- Carries one finger of an air gripper; 3,000 a year, in coolant mist.
- Datum: sole z = 0; x points outwards, with x = 0 at radius 11.5 when closed. Travel 4 outwards.
- Guide: anodised T-slot, 14.4 × 6.015 below, 8.015 wide above, from x = −2 to 20; front face at z = 10.5.
- Cover plate: z = 8.6 to 10.5, its notch 8.6 wide and ending at x = −1.2.
- Drive: a hardened T-head 7 wide, 2.9 thick, on a 3.2 web with 2.5 free behind the head. It leans inwards going up, at 35° to z; its mid-plane meets the sole at x = 3.7. Closed, it reaches 2.3 above the sole, open 8.2. It pulls down with 121 N to close.
- At assembly the head comes in from above.
- Finger: seat 9 above the guide, 20 × 8; two M4 11.5 apart; 3 mm cross key. Load 92 N at z = 40.5.

Sliding under a tilting load calls for a hard, true surface, so the jaw is C45, milled from flat bar, hardened and ground. The foot is 14 × 5.97 and the neck 7.97, which leaves 0.045 of play in the slot.

The foot is 22.5 long. Its inner 2.5 mm reaches in under the cover plate. It gives the lips of the drive slot their material and lengthens the bearing.

The slanted T-slot is 3 wide for the 2.9 head. Its lips are 2.1 thick. Closed, only about 2.8 mm of lip length carries the head: 121/sin 35° = 211 N, or 105 N a side at 1.55 mm from the root, bends it to about 80 MPa. Hardened steel takes that easily, also with the jaw open, where the lips taper but more of their length carries. Higher up the lips flare apart to lead the web in at assembly.

On top are two M4 threads 8 deep and a ground keyway 2 deep. A groove 3 mm below the top can take the lip of a dust cover.

The part in CadQuery (millimetres):

```python
"""Jaw."""

import math
import cadquery as cq

EDGE = 0.3  # broken edges
M4 = (4, 0.7)
TAP_ROOM = 3  # pitches drilled beyond a blind thread
SINK = 0.2  # chamfer at the mouth of a hole
WEDGE = 35  # slope of the cam's heads against the axis
RATIO = math.tan(math.radians(WEDGE))  # of a jaw's travel to the piston's
HOUSING_H = 22
BODY_H = 36
BODY_Z = HOUSING_H
GUIDE_Z = BODY_Z + BODY_H
SLIDE_Z = 8  # floor of the T-slots
WAY_W, WAY_H = 8, 6  # nominal sizes of a jaw's neck and foot
WAY_OVER, WAY_UNDER = 0.04, 0.03  # the slots are milled over, of which the hard anodising takes 0.025; the jaws are ground under, within h9
TEE_H = WAY_H + WAY_OVER
POCKET_Z = 3.5
JAW_R, JAW_L, JAW_H = 11.5, 20, 19.5
JAW_W, FOOT_W, FOOT_H, FOOT_EDGE = WAY_W - WAY_UNDER, 14, WAY_H - WAY_UNDER, 0.4
FOOT_NOSE = 2.5  # reaches in under the cover plate
JAW_Z = GUIDE_Z + SLIDE_Z + (TEE_H - FOOT_H) / 2
BOOT_GROOVE_DROP, BOOT_GROOVE_W, BOOT_GROOVE_H = 3, 2.3, 1  # for the lip of a dust cover
KEY_W, KEY_H, KEY_OVER = 3, 2, 0.01  # keyway that locates a finger, ground into the middle of H9
FINGER_PITCH, FINGER_THREAD_H = 11.5, 8
HOOK_W, HOOK_T, HOOK_GAP, LIP_T = 8.4, 3, 3.6, 2.1  # slanted T-slot
HOOK_FLARE_AT, HOOK_FLARE_L, HOOK_FLARE = 6.5, 3.5, 1.3  # up the slope, the lips part to lead the cam's web in
CAM_GAP = 0.5
CAM_Z = GUIDE_Z + POCKET_Z + CAM_GAP
HEAD_R = 18  # radius at which the middle plane of a head crosses the height CAM_Z, jaws closed
HOOK_X = HEAD_R - (JAW_Z - CAM_Z) * RATIO - JAW_R  # and where it meets a jaw's sole


def tapped_hole(body, points, thread, depth):
    """A blind thread with its chamfer and the drilled room under it, at points of the current workplane."""
    d, pitch = thread
    return (
        body.pushPoints(points).cskHole(d, d + 2 * SINK, 90, depth)
        .pushPoints(points).hole(d - pitch, depth + TAP_ROOM * pitch)
    )


def wedge_plane(x):
    """The middle plane of a wedge that meets z = 0 at x: its X runs down the slope, its Z points up and out."""
    return cq.Plane(origin=(x, 0, 0),
                    xDir=(math.sin(math.radians(WEDGE)), 0, -math.cos(math.radians(WEDGE))),
                    normal=(math.cos(math.radians(WEDGE)), 0, math.sin(math.radians(WEDGE))))


foot = (
    cq.Workplane("XY", origin=(-FOOT_NOSE, 0, 0))
    .box(FOOT_NOSE + JAW_L, FOOT_W, FOOT_H, centered=(False, True, False))
    .edges("|X").chamfer(FOOT_EDGE)
)
neck = (
    cq.Workplane("XY", origin=(JAW_L / 2, 0, FOOT_H))
    .rect(JAW_L, JAW_W).extrude(JAW_H - FOOT_H)
    .edges("|Z").fillet(EDGE)
)

groove_plane = cq.Workplane("XY", origin=(JAW_L / 2, 0, JAW_H - BOOT_GROOVE_DROP))
groove_core = (
    groove_plane.rect(JAW_L - 2 * BOOT_GROOVE_H, WAY_W - 2 * BOOT_GROOVE_H).extrude(-BOOT_GROOVE_W)
    .edges("|Z").fillet(BOOT_GROOVE_H / 2)
)
boot_groove = groove_plane.rect(JAW_L, WAY_W).extrude(-BOOT_GROOVE_W).cut(groove_core)

top = cq.Workplane("XY", origin=(JAW_L / 2, 0, JAW_H))
keyway = top.rect(KEY_W + KEY_OVER, WAY_W).extrude(-KEY_H)

jaw = foot.union(neck).cut(boot_groove).cut(keyway)
jaw = jaw.faces(">Z").edges().chamfer(SINK)
jaw = tapped_hole(jaw.copyWorkplane(top), [(-FINGER_PITCH / 2, 0), (FINGER_PITCH / 2, 0)], M4, FINGER_THREAD_H)

# slanted T-slot for the cam's head
wedge = cq.Workplane(wedge_plane(HOOK_X))
head_slot = wedge.box(JAW_L, HOOK_W, HOOK_T)
web_slot = wedge.rect(JAW_L, HOOK_GAP).extrude(-2 * HOOK_T)
flare = (
    wedge.polyline([
        (-HOOK_FLARE_AT, HOOK_GAP / 2),
        (-HOOK_FLARE_AT - HOOK_FLARE_L, HOOK_GAP / 2 + HOOK_FLARE),
        (-HOOK_FLARE_AT - HOOK_FLARE_L, -HOOK_GAP / 2 - HOOK_FLARE),
        (-HOOK_FLARE_AT, -HOOK_GAP / 2),
    ])
    .close().extrude(-2 * HOOK_T)
)
beyond_lips = wedge.workplane(offset=-HOOK_T / 2 - LIP_T).rect(2 * JAW_L, 2 * JAW_L).extrude(-JAW_L)

jaw = jaw.cut(head_slot).cut(web_slot).cut(flare).cut(beyond_lips)

result = jaw
```
